Dust leaves a saw's hood through a round hose spigot that is wider than the hood. This part joins the two without leaks.

- Spigot: steel tube, 100 mm outside and 96 mm inside, square to the hood's wall, welded on.
- Hood wall: flat here, 2 mm sheet, 60 mm wide between the hood's front and back. The spigot's axis meets the middle of that width.
- The opening in the hood wall will be cut to match this part's.
- About half of 850 m³/h passes through, with chips; keep at least 45 cm² open.
- Hose weight: up to 30 N on the spigot.
- The hood rises, falls and swivels with the saw.
- One per machine, 60 a year.

The spigot overhangs the 60 mm wall by 20 mm on each side. Those two segments must be closed and the middle left open. A flat disc does both, laser-cut from 2 mm DC01 like the sheet it is welded to.

The disc is 100 mm across, flush with the spigot's outside, so one weld runs round the edge. The opening is a circle of 94 mm cut off by two straight sides 55 mm apart. Towards the hood's front and back that leaves 2.5 mm of wall on each side to weld against. Elsewhere a 3 mm ledge carries the 2 mm spigot wall.

The open area is 48.6 cm², above the 45 cm² asked for. At 425 m³/h the air passes the opening at 0.118 / 0.00486 = 24 m/s, which should keep it clear. In the hose, 100 mm inside where it slips over the spigot, the air slows to 0.118 / 0.00785 = 15 m/s. Dry wood chips need about 20 m/s, so they can settle there. The disc can stay as it is, but the hose needs 0.00785 × 20 × 3600 = 565 m³/h, 140 more than it gets. As only about half of the air comes this way, the extraction must be raised from 850 to 2 × 565 = 1130 m³/h. The disc is powder-coated with the hood.

CAD program (CadQuery, mm):

```python
"""Spigot plate."""

import cadquery as cq

SHEET = 2  # all covers
WALL_Y = 670
HOOD_Y = 608
DUST_D = 100
HOOD_DEPTH = WALL_Y - HOOD_Y - SHEET

window = (
    cq.Workplane("XY")
    .circle(DUST_D / 2 - SHEET - 1)
    .extrude(SHEET)
    .intersect(
        cq.Workplane("XY").rect(HOOD_DEPTH - 2 * SHEET - 1, DUST_D).extrude(SHEET)
    )
)

# closes the spigot where it is wider than the hood
plate = cq.Workplane("XY").circle(DUST_D / 2).extrude(SHEET).cut(window)

result = plate
```
